- Holds a grill's mains cord against pulling; the standard's test is 60 N for this weight class.
- Datum: midway between two screw seats, on their top plane; x along the line of the seats, y along the cord, with the cores at negative y.
- Seats: 7 mm posts at x ±8 for 3.5 mm tapping screws.
- Cord: 6.6 mm, rubber, on a fixed rib whose edge is 5.2 mm below the datum plane.
- Three crimp splices lie along x. Their 4.6 mm tips pass x −5 at y −8.5, −15.5 and −22.5, with tops 5 mm below the plane. They must not lift out.
- The cores between cord and splices need cover from a hot plate 10.9 mm above the plane.
- Room: walls at x −13, a steel bracket at y −28.
- 300,000 a year.

Cord, splices and cores are side by side, so one moulding can serve all three. I choose PPS with 40% glass because it faces the hot plate.

The clamping bar is 24 × 8 mm and 3.5 mm thick. Drawn down onto the seats, its flat underside leaves 5.2 mm for the 6.6 mm cord, a squeeze of 1.4 mm that does not depend on how hard the screws are tightened. Whether it holds 60 N is for the pull test.

From the bar a roof 1.6 mm thick runs 22 mm over the cores, 27.5 mm wide, inside the walls and short of the bracket. Its top is 7.4 mm below the plate.

A rib under the roof at x −5 reaches 5 mm below the plane and rests on the three splice tips. Everything projects downward from a flat top, so the mould parts there, with plain pins for the screw holes.

The part in CadQuery (millimetres):

```python
"""Cord clamp."""

import cadquery as cq

WALL = 2.2  # shells
FLOOR_REAR = -21
CORD_X, CORD_Z, CORD_D, CORD_SQUEEZE = 39, -11, 6.6, 1.4  # it leaves by the far side, clear of the open lid
CLAMP_Y, CLAMP_T, CLAMP_W, CLAMP_PITCH = 130, 3.5, 8, 16
CLAMP_Z = CORD_Z + (CORD_D - CORD_SQUEEZE) / 2
HOOD, HOOD_T = (-11.5, 16, -26, 0), 1.6  # the clamp's roof over the cord's cores
SPLICE_Y = (107.5, 114.5, 121.5)
SPLICE_D = 6.2
SPLICE_TIP_D = 4.6
NEST_X = 34
NEST_T = 1.6
SPLICE_Z = FLOOR_REAR + WALL + SPLICE_D / 2


def block(x0, x1, y0, y1, z0, z1, draft=0, r=0):
    """A block that has its sizes at z0 and narrows toward z1."""
    profile = cq.Sketch().rect(x1 - x0, y1 - y0)
    if r:
        profile = profile.vertices().fillet(r).reset()
    return (
        cq.Workplane("XY", origin=((x0 + x1) / 2, (y0 + y1) / 2, z0))
        .placeSketch(profile)
        .extrude(z1 - z0, taper=draft)
    )


def clamp_holes():
    return (
        cq.Workplane("XY", origin=(0, 0, CLAMP_T))
        .pushPoints([(s * CLAMP_PITCH / 2, 0) for s in (-1, 1)])
        .circle(4.1 / 2)
        .extrude(-CLAMP_T, taper=1)
    )


def make_cord_clamp():
    """Squeezes the cord on a rib of the base, holds the splices down, and roofs the cores against the plate's heat"""
    clamp = (
        cq.Workplane("XY", origin=(0, 0, CLAMP_T))
        .slot2D(CLAMP_PITCH + CLAMP_W, CLAMP_W)
        .extrude(-CLAMP_T, taper=2)
    )
    x, y0, y1 = NEST_X - CORD_X, SPLICE_Y[0] - CLAMP_Y - 1.5, SPLICE_Y[2] - CLAMP_Y + 1.5
    rib = block(x - NEST_T / 2, x + NEST_T / 2, y0, y1, CLAMP_T - 1, SPLICE_Z + SPLICE_TIP_D / 2 - CLAMP_Z, 1)
    hood = block(*HOOD, CLAMP_T, CLAMP_T - HOOD_T, 2, 3)
    return clamp.union(hood).union(rib).cut(clamp_holes())


result = make_cord_clamp()
```
